Pressing this piece with a finger works a small switch under the roof of a toy drone, and it must return by itself. Taking the floor below the button's centre as datum, with y toward the tail, the roof has a 12.4 mm round opening that runs on as a 4.8 mm slot to y 8, and under it a seat at z 31.6 with a 1.8 mm peg, 2 mm long, at y 16; the switch's key is topped at z 29.3, moves 0.7 mm and takes 2.4 N, and the bare circuit board lies at z 26.8. The button should be flush at about z 34, a hard push must end on the board, and 100,000 a year are needed.

Button and return spring can be one ABS moulding, which saves a separate spring. The disc is 11.6 mm across, which leaves 0.4 mm all round, with its top at z 33.8 and a shallow ring groove.

A neck steps down behind it into an arm 4 mm wide and 1.1 thick, which runs under the roof to an eye. The eye has a 1.86 mm hole and is cemented on the peg.

The stem has a 1 mm pad of rubber, 2 mm across and about 60 Shore A, cemented to its end. The pad ends 0.3 mm above the key, so the switch is not loaded at rest. A full press moves the stem 0.3 + 0.7 = 1.0 mm and about 0.2 mm of squeeze in the pad, 1.2 mm in all. Bending the arm that far takes about 1.4 N on top of the switch's 2.4 N, with 1.4 × 14/0.81 = 24 MPa at its root.

A toe near the disc's front edge hangs 2.2 mm above the board. It moves about 1.8 mm in a normal press, so it lands only after the switch has had its travel.

The toe catches a hard push on the front rim only. With the toe alone, a hard push over the stem would go nearly all into the switch, even once the toe has landed, as the disc would only pivot on it, 4.8 mm in front of the stem. So two more feet, 1 mm square, stand under the disc at x ±3.4 and y 0, beside the 4.7 mm wide switch, and end 1.4 mm above bare board. The board's designer is asked to keep 1.5 × 2 mm under each free of solder.

With a bare stem the feet would never land, since the key stops it at 1.0 mm. The pad gives the other 0.4 mm, with about 8 N on the switch, and the board takes the rest. The arm's root is then at 24 × 1.4/1.2 = 28 MPa, against about 40 MPa at which ABS yields. The feet land 1.4 - 1.2 = 0.2 mm after the key has had its whole travel, which is the room for the spread of switches, pads and mouldings; whether every switch closes before they land is still to be tried.

The model, in FreeCAD, of the moulding without its rubber pad:

```python
"""Power button. Its spring arm runs on under the roof, to an eye on the canopy's peg."""

import math
import FreeCAD as App
import Part
from FreeCAD import Vector

RIB_DRAFT = 0.6
GLUE_GAP = 0.06
BUTTON_Z = 33.8
BUTTON_D = 11.6
NECK_W = 4
NECK_END = 7.8
BUTTON_T = 1.1
STEM_D = 2
BUTTON_PEG = 16
PEG_D = 1.8
BUTTON_SEAT_Z = 31.6
GROOVE_D, GROOVE_W, GROOVE_DEPTH = 7.2, 0.8, 0.15
KEY_GAP, TOE_Y, TOE_GAP = 0.3, -4.8, 2.2
FOOT_X, FOOT_GAP, STEM_PAD_T = 3.4, 1.4, 1
BOARD_T = 0.8
FLIGHT_Z = 26
SWITCH_KEY_H = 2.5


def lean(height, draft=RIB_DRAFT):
    return abs(height) * math.tan(math.radians(draft))


def centred(x, y, width, length, z):
    """The level rectangle about (x, y) at height z."""
    x0, x1 = x - width / 2, x + width / 2
    y0, y1 = y - length / 2, y + length / 2
    return Part.makePolygon([Vector(x0, y0, z), Vector(x1, y0, z), Vector(x1, y1, z), Vector(x0, y1, z), Vector(x0, y0, z)])


def rib(x, y, width, length, root, tip):
    """A rib that has the outline at its tip and widens toward its root."""
    grow = 2 * lean(tip - root)
    return Part.makeLoft([centred(x, y, width, length, tip), centred(x, y, width + grow, length + grow, root)], True, True)


def post(x, y, d, root, tip):
    """A boss that is d across at its tip and widens upward toward its root."""
    return Part.makeCone(d / 2, d / 2 + lean(tip - root), root - tip, Vector(x, y, tip))


def disc(x, y, d, z0, z1):
    return Part.makeCylinder(d / 2, z1 - z0, Vector(x, y, z0))


def slab(x0, y0, z0, x1, y1, z1):
    return Part.makeBox(x1 - x0, y1 - y0, z1 - z0, Vector(x0, y0, z0))


def lead_in(x, y, d, mouth, size):
    """The chamfer at the mouth of a bore that runs down."""
    return Part.makeCone(d / 2 - size, d / 2 + size, 2 * size, Vector(x, y, mouth - 2 * size))


def turned(points):
    """A body of revolution about the upright through the origin, from (radius, z)."""
    corners = [Vector(r, 0, z) for r, z in points]
    return Part.Face(Part.makePolygon(corners + corners[:1])).revolve(Vector(0, 0, 0), Vector(0, 0, 1), 360)


def button_outline(z):
    """The button's disc and neck about its own middle."""
    r, x = BUTTON_D / 2, NECK_W / 2
    y = math.sqrt(r**2 - x**2)
    rim = Part.Arc(Vector(-x, y, z), Vector(0, -r, z), Vector(x, y, z)).toShape()
    neck = Part.makePolygon([Vector(x, y, z), Vector(x, NECK_END, z), Vector(-x, NECK_END, z), Vector(-x, y, z)])
    return Part.Face(Part.Wire([rim] + neck.Edges))


STEM_Z = FLIGHT_Z + BOARD_T + SWITCH_KEY_H + KEY_GAP + STEM_PAD_T

under, arm_z = BUTTON_Z - BUTTON_T, BUTTON_SEAT_Z - BUTTON_T
button = button_outline(under).extrude(Vector(0, 0, BUTTON_Z - under))
button = button.makeChamfer(0.25, [e for e in button.Edges if e.CenterOfMass.z > BUTTON_Z - 0.01])
button = button.cut(turned([((GROOVE_D - GROOVE_W) / 2, BUTTON_Z), (GROOVE_D / 2, BUTTON_Z - GROOVE_DEPTH), ((GROOVE_D + GROOVE_W) / 2, BUTTON_Z)]))

arm = slab(-NECK_W / 2, NECK_END, arm_z, NECK_W / 2, BUTTON_PEG, BUTTON_SEAT_Z)
arm = arm.fuse(disc(0, BUTTON_PEG, NECK_W, BUTTON_SEAT_Z - 1.8, BUTTON_SEAT_Z)).removeSplitter()
arm = arm.cut(disc(0, BUTTON_PEG, PEG_D + GLUE_GAP, BUTTON_SEAT_Z - 1.8, BUTTON_SEAT_Z))
arm = arm.cut(lead_in(0, BUTTON_PEG, PEG_D, BUTTON_SEAT_Z, 0.2))

parts = [slab(-NECK_W / 2, NECK_END - BUTTON_T, arm_z, NECK_W / 2, NECK_END, under), arm]
parts.append(post(0, 0, STEM_D, under, STEM_Z))  # a rubber pad, STEM_PAD_T thick, is cemented to its end
for side in (1, -1):  # feet that land on bare board, beside the switch, when the middle is pressed hard
    parts.append(rib(side * FOOT_X, 0, 1, 1, under, FLIGHT_Z + BOARD_T + FOOT_GAP))
parts.append(rib(0, TOE_Y, 2, 1, under, FLIGHT_Z + BOARD_T + TOE_GAP))  # toe that lands on bare board when the rim is pressed hard

result = button.multiFuse(parts).removeSplitter()
Part.show(result)
```
